This plate is the underside of a racing drone's hub; 60 are needed a year. Four arms leave the hub on its diagonals. Measure from the hub's centre, with u along an arm, v across it, and y aft.

- Each arm has three posts on the plate, at u 57, v ±8.6 and at u 36.3, v 0. Their end faces are 4.6 mm across. M3 countersunk screws, heads 6.72 mm, come from below with 1,000 N each.
- The arm's seat bears on the plate from u 32 to 69.
- A circuit board stands on four more screws with the same heads, lightly tightened, on a 20 mm square.
- A connector holder has 3 mm pegs at x ±15.25, y 15.25, and pulls aft with 60 N.
- A 2 mm key must reach screws above the plate at x ±13.3, y ±24.5.
- A battery lies flat underneath. Its 16 mm strap crosses above the plate along x, and turns down at both sides.

At full thrust each arm presses down with 344 N at its inner post. Expect grass, gravel and crashes.

The screws decide the material. Each presses the plate onto a post with 1,000 N over a ring 4.6 mm outside and 3.2 inside, about 117 MPa. A plastic plate would creep there and the screws would slacken, so I rout it from 7075-T6 sheet.

The battery needs a flat underside, so the heads are sunk. A 6.72 mm countersink over a 3.2 mm hole is 1.76 mm deep. In 2.5 mm sheet, 0.74 mm of straight hole remains; 1.5 mm sheet would be cut right through.

The outline follows the loads. A 4 mm lobe surrounds each outer screw, and hollows between them remove idle metal. On the two sides where the strap turns down, the plate narrows to about 45 mm. Edges left square there, with no radius at all, could cut the strap in a crash and drop the battery. So the upper and lower edges under the strap are rounded to 0.5 mm, over a 24 mm band that reaches 4 mm past the strap fore and aft and stops short of the arms' seats. Ears fore and aft carry the four plain holes for the key. Holes on a 30.5 mm square include the two for the holder's pegs. There is also a 6 mm hole at the centre.

CAD program (CadQuery, mm):

```python
"""Bottom plate. The holes in its ears let a key through to the canopy's screws."""

import math
import cadquery as cq

ARM_ANGLES = {"rear right": 45, "rear left": 135, "front left": 225, "front right": 315}
M3_CLEAR = 3.2
SINK_D = 6.72  # countersink for ISO 10642 M3
PLATE_T = 2.5
PLATE_LOBE_R, PLATE_TIP_U = 4, 65.3
TIP_HOLLOW_R, SIDE_HOLLOW_R, EAR_HOLLOW_R, NOTCH_R = 20, 31, 21, 10.5
CANOPY_SCREW_X, CANOPY_SCREW_Y = 13.3, 24.5
STACK_PITCH, WIDE_STACK_PITCH, CENTRE_HOLE_D = 20, 30.5, 6
SIDE_POST_U, SIDE_POST_V, ROOT_POST_U = 57, 8.6, 36.3
STRAP_EDGE_L, STRAP_EDGE_R = 24, 0.5  # rounded edges, where the 16 mm battery strap turns down


def on_arm(angle, u, v=0):
    """x and y of a place on the arm at that angle."""
    c, s = math.cos(math.radians(angle)), math.sin(math.radians(angle))
    return u * c - v * s, u * s + v * c


def corners(x, y):
    return [(x, y), (-x, y), (-x, -y), (x, -y)]


SIDE_POSTS = [on_arm(a, SIDE_POST_U, v) for a in ARM_ANGLES.values() for v in (-SIDE_POST_V, SIDE_POST_V)]
ROOT_POSTS = [on_arm(a, ROOT_POST_U) for a in ARM_ANGLES.values()]
STACK_HOLES = corners(STACK_PITCH / 2, STACK_PITCH / 2)
WIDE_STACK_HOLES = corners(WIDE_STACK_PITCH / 2, WIDE_STACK_PITCH / 2)
CANOPY_HOLES = corners(CANOPY_SCREW_X, CANOPY_SCREW_Y)
TOP_SINKS = SIDE_POSTS + ROOT_POSTS + WIDE_STACK_HOLES
BOTTOM_SINKS = TOP_SINKS + STACK_HOLES


def lobed(lobes, lobe_r):
    """An outline that runs anticlockwise round lobes (x, y, r), each blended into the next by a hollow of radius r."""
    hollows = []
    for (x0, y0, r), (x1, y1, _) in zip(lobes, lobes[1:] + lobes[:1]):
        a, b = cq.Vector(x0, y0), cq.Vector(x1, y1)
        out = (b - a).normalized().cross(cq.Vector(0, 0, 1))
        centre = (a + b) * 0.5 + out * math.sqrt((r + lobe_r) ** 2 - ((b - a).Length / 2) ** 2)
        hollows.append([a + (centre - a).normalized() * lobe_r, centre - out * r, b + (centre - b).normalized() * lobe_r])
    start = hollows[-1][2]
    outline = cq.Workplane("XY").moveTo(start.x, start.y)
    for (x, y, _), before, after in zip(lobes, hollows[-1:] + hollows, hollows):
        crown = (after[0] - before[2]).normalized().cross(cq.Vector(0, 0, 1))
        outline = outline.threePointArc(cq.Vector(x, y) + crown * lobe_r, after[0]).threePointArc(after[1], after[2])
    return outline.close()


def plate_outline():
    lobes = []
    for quarter, angle in enumerate(ARM_ANGLES.values()):
        lobes += [(*on_arm(angle, SIDE_POST_U, -SIDE_POST_V), TIP_HOLLOW_R), (*on_arm(angle, PLATE_TIP_U), TIP_HOLLOW_R),
                  (*on_arm(angle, SIDE_POST_U, SIDE_POST_V), SIDE_HOLLOW_R if quarter % 2 else EAR_HOLLOW_R)]
        if quarter % 2 == 0:  # ears for the canopy's screws, aft and forward
            lobes += [(*CANOPY_HOLES[quarter], NOTCH_R), (*CANOPY_HOLES[quarter + 1], EAR_HOLLOW_R)]
    return lobed(lobes, PLATE_LOBE_R)


blank = plate_outline().extrude(PLATE_T)
strap_zone = cq.Workplane("XY").box(2 * PLATE_TIP_U, STRAP_EDGE_L, 4 * PLATE_T)

# the waist under the strap, made first so that the rounding ends with it
waist = blank.intersect(strap_zone).edges("%CIRCLE").fillet(STRAP_EDGE_R)

# the rest, fore and aft of it
plate = waist.union(blank.cut(strap_zone))

plate = (
    plate.faces(">Z").workplane(origin=(0, 0, 0))
    .pushPoints(CANOPY_HOLES).hole(M3_CLEAR)
    .faces(">Z").workplane(origin=(0, 0, 0))
    .hole(CENTRE_HOLE_D)
    .faces("<Z").workplane(origin=(0, 0, 0))
    .pushPoints(BOTTOM_SINKS).cskHole(M3_CLEAR, SINK_D, 90)
)

result = plate
```
